We need the ledge along the top of each side plate of a mobile robot's welded frame. It carries two deck posts and holds the covers.

Datum: x outward from the side plate's inner face, y rearward from the drive axle. The plate is 5 mm thick, and its top edge runs from y -230 to 295.

- Posts, 25 mm square and hollow, stand on top at (36, -148) and (36, 140). Each presses down with up to 350 N. They must drain and breathe when the frame is washed and baked.
- M5 cover screws come from above at (12, -110), (12, 212), (40, -108), (40, -48), (40, 48) and (40, 212).
- A spring bracket is welded underneath from y 224 to 270; its own rib carries the spring load.
- The nose cover ends at y -198, and the side covers leave room out to x 65.

Both sides use the same piece. Make 40 a year.

Everything here is a hole or a weld on a flat piece, so a plate laser-cut from S235 does the job and welds to the frame.

It is 54 mm wide. That carries it 5.5 mm past the outer face of the posts, which leaves a ledge for their weld. It runs from y -192 to 282, clear of the nose by 6 mm and past the spring bracket by 12.

The thickness is 5 mm. A post's load acts 31 mm outside the side plate: 350 N x 31 mm = 10.9 N m. Even if only the 25 mm strip under the post carried it, the stress would be 10.9 N m / 104 mm3 = 105 MPa, under half of yield. The same 5 mm gives an M5 screw six threads, so the six cover holes are tapped directly and need no nuts.

An 8 mm hole under each post lets it drain and breathe. The corners are rounded to 5 mm. The piece is flat and has no handed features, so it turns over for the other side.

The model, in CadQuery:

```python
"""Shelf. Here x runs from the robot's middle, so the side plate's inner face lies at x = 122; the underside is at z = 0."""

import cadquery as cq

FRAME_X = 122
FRAME_T = 5
SHELF_X, SHELF_Y = (FRAME_X, 176), (-192, 282)
TOP_SCREW_X, TOP_SCREW_Y = 134, (-110, 212)
WING_SCREW_X, WING_SCREW_Y, FENDER_SCREW_Y = 162, (-108, 212), (-48, 48)
POST_X = 158
POST_Y = (-148, 140)

SHELF_TAPS = [(TOP_SCREW_X, y) for y in TOP_SCREW_Y] + [(WING_SCREW_X, y) for y in WING_SCREW_Y + FENDER_SCREW_Y]
SHELF_VENTS = [(POST_X, y) for y in POST_Y]

result = (
    cq.Workplane("XY", origin=(SHELF_X[0], SHELF_Y[0], 0))
    .box(SHELF_X[1] - SHELF_X[0], SHELF_Y[1] - SHELF_Y[0], FRAME_T, centered=False)
    .edges("|Z")
    .fillet(5)
    .faces(">Z")
    .workplane(origin=(0, 0, 0))
    .pushPoints(SHELF_TAPS)
    .hole(5)
    .pushPoints(SHELF_VENTS)
    .hole(8)
)
```
